A robot charges through two bare metal strips in its tail, and this is one of them; 400 are needed a year. It carries 5 A at 29.2 V from a sprung dock contact, which slides onto it up to 20 mm off centre sideways and 2 mm in height. The strip passes through a slot in the robot's wall, 14 mm high and about 59 mm wide. Its back rests on an insulating seat 8 mm behind the wall's outer face, and its front must stand 2 mm out of that face. The seat is the floor of a pocket 5 mm deep, 56.3 mm long and 10.3 mm high, with round ends. The seat has screw holes 18 mm left and right of the strip's middle, and the cable's terminal is clamped on the middle itself from behind. The face is wiped with damp cloths and must stay bright.

I mill the strip from brass C360, which conducts, cuts and taps well, and plate it with 5 µm of nickel so that damp cloths don't tarnish it.

It is 10 mm deep: 8 mm from seat to wall face and 2 mm proud. At 56 x 10 mm with round ends it passes the slot with 2 mm above and below, and has 0.15 mm of play all round in the seat's pocket.

The front edge is rounded by 2 mm, the whole height that stands out, so the dock's contact rides up without catching. A flat 52 mm long and 6 mm high remains, which covers the 20 mm and 2 mm docking errors.

All three M4 threads enter from the back, at 18 mm pitch. The outer two hold the strip and the middle one takes the cable. They are 6.5 mm deep, so 3.5 mm of solid brass stays in front and the contact face has no holes to collect dirt.

The model, in FreeCAD:

```python
"""Charge contact. Its back lies on z = 0, and the face that looks out of the robot's tail points up. Two screws hold it on its insulating seat. A third clamps the cable's terminal on it through a brass spacer, with no plastic in that stack."""

import FreeCAD as App
import Part
from FreeCAD import Vector

CONTACT_STUDS = 36
CONTACT = (56, 10, 10)
CONTACT_EDGE_R = 2


def top_edges(part):
    top = part.BoundBox.ZMax
    return [e for e in part.Edges if abs(e.CenterOfMass.z - top) < 0.01]


CONTACT_THREAD = 6.5

length, width, height = CONTACT
r = width / 2
x = length / 2 - r
slot = Part.Wire([
    Part.LineSegment(Vector(-x, -r, 0), Vector(x, -r, 0)).toShape(),
    Part.Arc(Vector(x, -r, 0), Vector(x + r, 0, 0), Vector(x, r, 0)).toShape(),
    Part.LineSegment(Vector(x, r, 0), Vector(-x, r, 0)).toShape(),
    Part.Arc(Vector(-x, r, 0), Vector(-x - r, 0, 0), Vector(-x, -r, 0)).toShape(),
])
contact = Part.Face(slot).extrude(Vector(0, 0, height))
contact = contact.makeFillet(CONTACT_EDGE_R, top_edges(contact))
for hole_x in (-CONTACT_STUDS / 2, 0, CONTACT_STUDS / 2):
    contact = contact.cut(Part.makeCylinder(4 / 2, 2 * CONTACT_THREAD, Vector(hole_x, 0, -CONTACT_THREAD)))

result = contact
Part.show(result)
```
